This stud screws into the rear of a tool holder, where a spindle's gripper pulls on it. Heights in mm from the holder's end face, positive towards the gripper.

- Gripper: knob 11, neck 7, 45° pulling face with outer edge at 18, end face at 23. Fingers bear outside diameter 8.5 and reach down to 10.
- Holder: counterbore 12.5 H7 to −5, mouth chamfer 0.5 × 45°; M12 × 1.75 beyond. Stud ends at −20.
- Collar on the holder's end: 16.5 across, 5 thick.
- Carries a 10 × 1.5 O-ring, sealing in the counterbore; no passage through.
- Wrench: 13 mm open-ended, up to 24 N m.
- Pull: 5 kN every tool change; 10 kN without permanent set.
- Knob run-out to counterbore: 0.1 at most, at 16,000 rpm.
- Surroundings: coolant and oil mist.
- Quantity: 20,000 a year.

A hard knob and a tough thread in one piece call for case-hardening steel, 20MnCr5, with the thread masked. The stud is turned from bar, then ground between centres so that knob and pilot run true. The centre holes are blind, 5 mm deep, and leave the neck solid.

At 10 kN the neck sees 10,000 / 38.5 = 260 MPa. Its 2 mm radius under the knob runs out at 8.2 mm diameter, inside the fingers' contact.

Two opposed flats, 12.9 mm apart, take the wrench and keep balance. They stop 1.5 mm above the seat, which they would otherwise cut through.

The O-ring groove has a 10.2 mm floor and is 2 mm wide, which squeezes the ring about 23% and leaves a 0.7 mm pilot land on each side. Below the pilot, a 9.4 mm relief with 1 mm radii gives the threading tool room to run out. The tip cone eases starting but leaves only 9.1 mm of full thread.

CAD program (FreeCAD, mm):

```python
"""Stud."""

import FreeCAD as App
import Part
from FreeCAD import Vector
from math import radians, sqrt, tan

TOP_Z = 23
KNOB_D = 11
LEAD_LENGTH = 2.5
LEAD_ANGLE = 30
TOP_EDGE_R = 0.6
PULL_Z = 18
PULL_ANGLE = 45  # must match the gripper
PULL_ROOT_R = 2
NECK_D = 7
FOOT_R = 1  # the ground neck runs out into the shoulder
SHOULDER_D = 7.8
SHOULDER_Z = 7.7
SHOULDER_ANGLE = 35
SHOULDER_ROOT_R = 0.5
COLLAR_D = 16.5
COLLAR_HEIGHT = 5
COLLAR_EDGE_R = 0.8
COLLAR_CHAMFER = 0.3
ACROSS_FLATS = 12.9
LIP_HEIGHT = 1.5
FLAT_ROOT_R = 0.5
PILOT_D = 12.5
PILOT_LENGTH = 4
PILOT_LEAD = 0.3  # leads the ring on and the pilot in
PILOT_LEAD_ANGLE = 30
PILOT_ROOT_R = 0.4  # lies in the chamfer of the holder's mouth
RING_CORD = 1.5  # full section
RING_Z = -2.2
GROOVE_D = 10.2
GROOVE_WIDTH = 2
GROOVE_ROOT_R = 0.4
GROOVE_CHAMFER = 0.1
THREAD_D = 12
THREAD_Z = -8
TIP_Z = -20
TIP_D = 8.6
TIP_ANGLE = 30
RELIEF_D = 9.4
RELIEF_ANGLE = 40
RELIEF_R = 1
CENTRE_ANGLE = 60
DRILL_POINT = 118
HOLE_D = 3.4
HOLE_MOUTH_D = 4.2
HOLE_DEPTH = 5  # to the drill's point
TAIL_MOUTH_D = 5
CENTRES = ((TOP_Z, -1, HOLE_MOUTH_D), (TIP_Z, 1, TAIL_MOUTH_D))  # end face, way in, mouth


def cone_length(large_d, small_d, angle):
    """Length of a cone whose side leans by angle from the axis."""
    return (large_d - small_d) / 2 / tan(radians(angle))


LEAD_Z = TOP_Z - LEAD_LENGTH
TOP_D = KNOB_D - 2 * LEAD_LENGTH * tan(radians(LEAD_ANGLE))
NECK_TOP_Z = PULL_Z - cone_length(KNOB_D, NECK_D, PULL_ANGLE)
NECK_FOOT_Z = SHOULDER_Z + sqrt(FOOT_R**2 - (FOOT_R - (SHOULDER_D - NECK_D) / 2) ** 2)
SHOULDER_BASE_D = SHOULDER_D + 2 * (SHOULDER_Z - COLLAR_HEIGHT) * tan(radians(SHOULDER_ANGLE))
GROOVE_LOW_Z = RING_Z - GROOVE_WIDTH / 2
GROOVE_HIGH_Z = RING_Z + GROOVE_WIDTH / 2
PILOT_END_Z = -PILOT_LENGTH - PILOT_LEAD
PILOT_END_D = PILOT_D - 2 * PILOT_LEAD * tan(radians(PILOT_LEAD_ANGLE))
RELIEF_Z = THREAD_Z + cone_length(THREAD_D, RELIEF_D, RELIEF_ANGLE)
TIP_CHAMFER_Z = TIP_Z + cone_length(THREAD_D, TIP_D, TIP_ANGLE)


def rims(part, *places):
    """The round edges at each (diameter, height)."""
    return [edge for edge in part.Edges if isinstance(edge.Curve, Part.Circle) for d, z in places
            if abs(edge.Curve.Radius - d / 2) < 0.001 and abs(edge.Curve.Center.z - z) < 0.001]


# Body, from the tip to the knob
lower = [Vector(x, 0, z) for x, z in (
    (0, TIP_Z), (TIP_D / 2, TIP_Z),
    (THREAD_D / 2, TIP_CHAMFER_Z), (THREAD_D / 2, THREAD_Z),
    (RELIEF_D / 2, RELIEF_Z), (RELIEF_D / 2, PILOT_END_Z),
    (PILOT_END_D / 2, PILOT_END_Z), (PILOT_D / 2, -PILOT_LENGTH), (PILOT_D / 2, 0),
    (COLLAR_D / 2, 0), (COLLAR_D / 2, COLLAR_HEIGHT),
    (SHOULDER_BASE_D / 2, COLLAR_HEIGHT), (SHOULDER_D / 2, SHOULDER_Z))]
upper = [Vector(x, 0, z) for x, z in (
    (NECK_D / 2, NECK_FOOT_Z), (NECK_D / 2, NECK_TOP_Z),
    (KNOB_D / 2, PULL_Z), (KNOB_D / 2, LEAD_Z),
    (TOP_D / 2, TOP_Z), (0, TOP_Z), (0, TIP_Z))]
foot_centre = Vector(NECK_D / 2 + FOOT_R, 0, NECK_FOOT_Z)
foot_way = (lower[-1] + upper[0]) * 0.5 - foot_centre
foot_way.normalize()
foot = Part.Arc(lower[-1], foot_centre + foot_way * FOOT_R, upper[0]).toShape()
profile = Part.Wire(Part.makePolygon(lower).Edges + [foot] + Part.makePolygon(upper).Edges)
stud = Part.Face(profile).revolve(Vector(0, 0, 0), Vector(0, 0, 1), 360)

# Root radii and broken edges
stud = stud.makeFillet(TOP_EDGE_R, rims(stud, (TOP_D, TOP_Z)))
stud = stud.makeFillet(PULL_ROOT_R, rims(stud, (NECK_D, NECK_TOP_Z)))
stud = stud.makeFillet(SHOULDER_ROOT_R, rims(stud, (SHOULDER_BASE_D, COLLAR_HEIGHT)))
stud = stud.makeFillet(PILOT_ROOT_R, rims(stud, (PILOT_D, 0)))
stud = stud.makeFillet(RELIEF_R, rims(stud, (RELIEF_D, RELIEF_Z), (RELIEF_D, PILOT_END_Z)))
stud = stud.makeFillet(COLLAR_EDGE_R, rims(stud, (COLLAR_D, COLLAR_HEIGHT)))
stud = stud.makeChamfer(COLLAR_CHAMFER, rims(stud, (COLLAR_D, 0)))

# O-ring groove
groove_base = Vector(0, 0, GROOVE_LOW_Z)
groove = Part.makeCylinder(GROOVE_D / 2 + RING_CORD, GROOVE_WIDTH, groove_base)
groove = groove.cut(Part.makeCylinder(GROOVE_D / 2, GROOVE_WIDTH, groove_base))
stud = stud.cut(groove)
stud = stud.makeFillet(GROOVE_ROOT_R, rims(stud, (GROOVE_D, GROOVE_LOW_Z), (GROOVE_D, GROOVE_HIGH_Z)))
stud = stud.makeChamfer(GROOVE_CHAMFER, rims(stud, (PILOT_D, GROOVE_LOW_Z), (PILOT_D, GROOVE_HIGH_Z)))

# Two spanner flats, down to the round lip
flat = Part.makeBox(COLLAR_D / 2, COLLAR_D, COLLAR_HEIGHT,
                    Vector(ACROSS_FLATS / 2, -COLLAR_D / 2, LIP_HEIGHT))
flat_root = Vector(ACROSS_FLATS / 2, 0, LIP_HEIGHT)
flat = flat.makeFillet(FLAT_ROOT_R, [e for e in flat.Edges if (e.CenterOfMass - flat_root).Length < 0.001])
stud = stud.cut(flat)
stud = stud.cut(flat.mirror(Vector(0, 0, 0), Vector(1, 0, 0)))

# Centre holes in knob and tail
point = cone_length(HOLE_D, 0, DRILL_POINT / 2)
for z, inward, mouth_d in CENTRES:
    seat = cone_length(mouth_d, HOLE_D, CENTRE_ANGLE / 2)
    outline = Part.makePolygon([
        Vector(0, 0, z), Vector(mouth_d / 2, 0, z), Vector(HOLE_D / 2, 0, z + inward * seat),
        Vector(HOLE_D / 2, 0, z + inward * (HOLE_DEPTH - point)), Vector(0, 0, z + inward * HOLE_DEPTH),
        Vector(0, 0, z)])
    stud = stud.cut(Part.Face(outline).revolve(Vector(0, 0, 0), Vector(0, 0, 1), 360))

result = stud
Part.show(result)
```
